- Job: valve seat in the floor of a foot pump's chamber. Each stroke passes down through it to the lifting ram, and a sprung 7 mm steel ball below shuts against it to hold the load.
- Datum: the chamber floor.
- Port: M10 × 1, tapped 14 mm deep, then a 9 mm bore to 18.5 mm. A copper washer, 10 × 13.5 × 1, lies on the floor.
- To lower the load, a 3 mm pin comes down the axis. At 10 mm below the floor it must not yet touch the ball. At 12.5 mm it must have pushed it at least 1.5 mm open, with well over 1.5 mm² left for the oil.
- Room above: a 21 mm bore, with the plunger's face coming down to 7 mm over the floor.
- Pressure under the ball: 2.8 MPa, 4.2 MPa at proof. Mineral oil.
- 4,000 a year.

The pin's two positions set the length. The threaded shank is 13 mm long and ends 12 mm below the floor, over the washer. The ball's top then sits 10.7 mm down: clear of the pin at 10 mm, and 1.8 mm open at 12.5 mm.

The 4.5 mm bore leaves 8.8 mm² round the pin. Its lower edge has a 0.5 mm chamfer at 45°, which the ball touches on a 4.95 mm circle, midway across. That narrow cone is ground, because it alone holds the load. Proof pressure puts only 4.2 × 19.2 = 81 N on it, so free-cutting steel 11SMnPb30 is enough, and it turns cleanly from hexagon bar.

The head is 13 mm across flats and 4 mm high. It stays 2 mm under the plunger, and its 15 mm corners leave 3 mm all round for a socket. A short 10 mm land centres the washer, and a thread relief lies below it.

The model, in CadQuery:

```python
"""Delivery seat. z = 0 is the hexagon's underside, which the washer holds 1 mm above the chamber floor."""

import math

import cadquery as cq

EDGE = 0.5
VALVE_M = 10
VALVE_L = 13
VALVE_AF = 13
VALVE_HEX = 4
VALVE_BORE = 4.5
CENTRING_L = 0.6
NECK_DEPTH = 0.7
NECK_L = 2.6


def screw_in(m, length, af, height):
    """A hexagon over a fine thread with its relief."""
    thread = (
        cq.Workplane("XZ")
        .polyline([
            (0, 0), (0, -length), (m / 2, -length), (m / 2, -NECK_L), (m / 2 - NECK_DEPTH, -NECK_L),
            (m / 2 - NECK_DEPTH, -CENTRING_L), (m / 2, -CENTRING_L), (m / 2, 0),
        ])
        .close()
        .revolve(360, (0, 0, 0), (0, 1, 0))
        .faces("<Z").edges().chamfer(EDGE)
    )
    hexagon = cq.Workplane("XY").polygon(6, af / math.cos(math.pi / 6)).extrude(height)
    return thread.union(hexagon)


seat = (
    screw_in(VALVE_M, VALVE_L, VALVE_AF, VALVE_HEX)
    .faces(">Z").workplane(origin=(0, 0, 0))
    .hole(VALVE_BORE)
)
seat = seat.faces("<Z").edges(cq.selectors.RadiusNthSelector(0)).chamfer(EDGE)  # the ball's seat

result = seat
```
